Inside a stepper motor's rear end, ten coil ends must be joined to each other and to five cable leads. A passive board does this, 20,000 times a year.

Datum: the motor's axis, with 0° toward the cable.
- It rests on a ten-sided wall, 50.1 to 51.9 mm across flats, with one flat at 0°.
- Ten 0.64 mm square pins come up through it, 25 mm from the axis, at 18° and every 36° on.
- Five 22 AWG leads, 1.3 mm over their insulation, arrive at 0°, run round both sides and carry up to 2.8 A. They must lie flat, and the long runs must be tied down.
- Each lead joins two pins that are 108° apart: the first pair is at −18° and 90°, and the others follow every 72°.
- Around it, the metal cap is 52.3 mm across flats; inside it, a metal hub is 37 mm across.
- It works at 162 V, in varnish, next to warm coils, whose ends lie 1.4 mm under it. Copper and joints must stay 1.6 mm from the cap and the hub, through the air and along any surface.

The hub and the cap leave a ring, so the board is a ring: 37.8 mm bore and 51.4 mm across ten flats. That clears the metal by about 0.4 mm on both sides and still rests on the wall. It is 1 mm FR4, etched, drilled and routed.

The model shows no copper, which must be laid out before the board is made. To stay 1.6 mm from the metal, it keeps outside a 40.2 mm circle and within 49.1 mm across flats. The pins' pads therefore reach at most 0.7 mm outward from their centres, and grow inward instead. Neighbouring links overlap by 36°, so one face isn't enough: each link runs on the top from one pin to its lead's hole, and on the underside from there to the other pin. The tracks are 2 mm wide and pass inside the notches; the holes are plated, and 1.1 and 1 mm are their finished sizes. The leads' ends are trimmed to 0.7 mm under the board, to stay off the coils.

The pins measure 0.91 mm across their corners, so their holes are 1.1 mm. The leads get 1 mm holes on a 23.5 mm radius, 72° apart from 36° on. This spreads the joints and leaves the inner part of the ring free as a path for the leads.

Three notches in the outer edge, at 72°, 144° and −72°, take the lacing. They are 2.4 mm wide and reach in to 22.8 mm, which leaves 3.9 mm of board. Each lies between two lead holes, so the tape holds the wires without crossing a joint.

The model, in FreeCAD:

```python
"""Joint board."""

import math
import FreeCAD as App
import Part
from FreeCAD import Vector

POLES = 10
POLE_PITCH = 360 / POLES
PIN_CIRCLE_R = 25
BOARD_EDGE, BOARD_CORNER_R, BOARD_BORE_R, BOARD_T = 25.7, 3, 18.9, 1  # ten-sided, on the insulator's wall
TERMINAL_HOLE_D, LEAD_HOLE_D, LEAD_PAD_R = 1.1, 1, 23.5
LACE_ANGLES = (72, 144, -72)
LACE_NOTCH_R = 22.8
LACE_NOTCH_W = 2.4
LANES = (22.6, 21.2, 19.8)  # radii at which the leads run round the ring, inside the pins and clear of each other's pads
LEADS = [("blue", 36, LANES[0], (1.4, 0)), ("red", 108, LANES[1], (0.7, 1.3)), ("orange", 180, LANES[2], (0, 0)), ("green", -108, LANES[1], (-0.7, 1.3)), ("black", -36, LANES[0], (-1.4, 0))]


def tan(angle):
    return math.tan(math.radians(angle))


def turned(x, y, angle):
    c, s = math.cos(math.radians(angle)), math.sin(math.radians(angle))
    return x * c - y * s, x * s + y * c


TERMINAL_AT = turned(PIN_CIRCLE_R, 0, POLE_PITCH / 2)  # each coil has one pin, over the corner of the slot beside it


def round_corners(solid, radius):
    """Fillet the upright edges of a prism."""
    return solid.makeFillet(radius, [e for e in solid.Edges if e.BoundBox.ZLength > BOARD_T / 2])


def decagon(apothem, radius, z):
    """Ten sides, each square to a pole."""
    points = [Vector(*turned(apothem, apothem * tan(POLE_PITCH / 2), k * POLE_PITCH), z) for k in range(POLES)]
    face = Part.Face(Part.makePolygon(points + points[:1]))
    return round_corners(face.extrude(Vector(0, 0, BOARD_T)), radius)


def hole(x, y, radius):
    return Part.makeCylinder(radius, BOARD_T + 2, Vector(x, y, -1))


notch = round_corners(Part.makeBox(4, LACE_NOTCH_W, BOARD_T + 2, Vector(LACE_NOTCH_R, -LACE_NOTCH_W / 2, -1)), 0.5)

cutters = [hole(0, 0, BOARD_BORE_R)]
cutters += [notch.rotated(Vector(0, 0, 0), Vector(0, 0, 1), a) for a in LACE_ANGLES]
cutters += [hole(*turned(*TERMINAL_AT, k * POLE_PITCH), TERMINAL_HOLE_D / 2) for k in range(POLES)]
cutters += [hole(*turned(LEAD_PAD_R, 0, lead[1]), LEAD_HOLE_D / 2) for lead in LEADS]

board = decagon(BOARD_EDGE, BOARD_CORNER_R, 0).cut(cutters)

result = board
Part.show(result)
```
